At the foot of an electric cylinder, this part holds the thrust bearings of the ball screw and joins the barrel to the fork that carries the leg; 120 are needed a year. Above it stands a barrel 110 mm square with a 90 mm bore and four M10 threads on an 89 mm square, below it lies a plate with a 75 mm bore, and from the screw's axis four M10 bolts come up from the fork at (±15, ±44.5) mm, reaching 19 mm in, and two M6 screws from the plate at (±47, 0) mm. Two taper roller bearings, 25 × 62 × 18.25 mm, go in back to back with 5 mm between their outer rings, with a 62 × 7 mm shaft seal below; the screw brings 20 kN either way in service, and up to 84 kN of upward pull when the piston is driven into its lower buffers, which stand on this part's upper end and push it down as hard.

Bearing bores, pilot and spigot must share one axis, so the part is turned from a sawn blank in two chuckings, then milled to the barrel's 110 mm square. C45 expands with the bearing rings, so their press fit and preload last.

Between the 61.97 mm bores stands a shoulder 5 mm wide with a 54 mm hole. The rings' corners are rounded 1.5 mm, so at 84 kN the lower one presses on it over 54 to 59 mm, about 440 mm², with 190 MPa. Normalised C45 bar of this thickness yields at about 275 MPa. The lower bore runs on to take the seal.

A spigot 89.9 mm across and 10 mm long centres the barrel and carries an O-ring. A 4 mm pilot centres the plate. The square body is 37 mm long, so the barrel's screws can be sunk 11 mm from below, and the fork's bolts get threads 22 mm deep. Those bolts carry 20/4 = 5 kN each in service. The finish is blackened.

The model, in CadQuery:

```python
"""Bearing seat."""

import cadquery as cq

LEAD_IN = 1  # chamfer of bores, pilot and spigot
FIT = 0.05  # play of the pilot in the plate's bore
RING_PRESS = 0.03
METRIC = {4: (0.7, 4.5, 8, 4.5), 5: (0.8, 5.5, 10, 5.5), 6: (1, 6.6, 11, 7), 8: (1.25, 9, 15, 9), 10: (1.5, 11, 17, 11), 14: (2, 15.5, 24, 15), 20: (2.5, 22, 33, 21)}
B31305 = (25, 62, 18.25, 17, 13, 44.1, 28.8)
SEAT_Z = 143
BARREL_Z = 180
LONG_BOLT_X = 15
PLATE_SCREWS = [(-47, 0), (47, 0)]
BARREL_W, BARREL_CORNER, PORT_PITCH = 110, 10, 89  # ISO 15552 size 100 screw pattern
BORE_D = 90
SEAT_PILOT_D = 75
SEAT_PILOT_L = 4
SEAT_SPIGOT = 10
SPIGOT_PLAY = 0.1
RING_GROOVE_D = 86
RING_GROOVE_W = 3.3
RING_AT = 4
THRUST_Z = 148
THRUST_SPAN = 5
SEAT_SHOULDER_D = 54
THRUST_SEAT_D = B31305[1] - RING_PRESS
PORTS = [(i * PORT_PITCH / 2, j * PORT_PITCH / 2) for i in (-1, 1) for j in (-1, 1)]
LONG_BOLTS = [(i * LONG_BOLT_X, j * PORT_PITCH / 2) for i in (-1, 1) for j in (-1, 1)]
THRUST_CUP_ZS = (THRUST_Z + B31305[2], THRUST_Z + B31305[2] + THRUST_SPAN)


def tapped(size, depth):
    """A blind tapped hole under the origin: the thread at its major diameter, then the rest of the tap drill."""
    pitch = METRIC[size][0]
    core = round(size - pitch, 1) / 2
    return (
        cq.Workplane("XZ")
        .polyline([(0, 0), (size / 2, 0), (size / 2, -depth), (core, -depth), (core, -depth - 2 * pitch), (0, -depth - 2 * pitch - 0.6 * core)])
        .close()
        .revolve(360, (0, 0, 0), (0, 1, 0))
        .val()
    )


SPIGOT_R = (BORE_D - SPIGOT_PLAY) / 2
SEAT_L = BARREL_Z - SEAT_Z
LONG_TAP_DEPTH = 22
PLATE_TAP_DEPTH = 14

# square body with the pilot below and the spigot above
seat = (
    cq.Workplane("XY")
    .rect(BARREL_W, BARREL_W)
    .extrude(SEAT_L)
    .edges("|Z")
    .fillet(BARREL_CORNER)
    .faces("<Z")
    .workplane()
    .circle((SEAT_PILOT_D - FIT) / 2)
    .extrude(SEAT_PILOT_L)
    .faces(">Z")
    .workplane()
    .circle(SPIGOT_R)
    .extrude(SEAT_SPIGOT)
)

# bearing bores on both sides of the shoulder
seat = (
    seat.faces(">Z")
    .workplane()
    .hole(SEAT_SHOULDER_D)
    .faces(">Z")
    .workplane()
    .hole(THRUST_SEAT_D, SEAT_L + SEAT_SPIGOT - (THRUST_CUP_ZS[1] - SEAT_Z))
    .faces("<Z")
    .workplane()
    .hole(THRUST_SEAT_D, SEAT_PILOT_L + THRUST_CUP_ZS[0] - SEAT_Z)
    .faces("<Z or >Z")
    .edges()
    .chamfer(LEAD_IN)
)

# O-ring groove
ring_groove = (
    cq.Workplane("XY", origin=(0, 0, SEAT_L + RING_AT - RING_GROOVE_W / 2))
    .circle(BORE_D / 2)
    .circle(RING_GROOVE_D / 2)
    .extrude(RING_GROOVE_W)
)
seat = seat.cut(ring_groove)

# screw holes, from the underside of the square body
seat = (
    seat.copyWorkplane(cq.Workplane("XY").workplane(invert=True))
    .pushPoints(PORTS)
    .cboreHole(METRIC[10][1], METRIC[10][2], METRIC[10][3])
    .pushPoints(LONG_BOLTS)
    .cutEach(lambda loc: tapped(10, LONG_TAP_DEPTH).moved(loc), True)
    .pushPoints(PLATE_SCREWS)
    .cutEach(lambda loc: tapped(6, PLATE_TAP_DEPTH).moved(loc), True)
)

result = seat
```
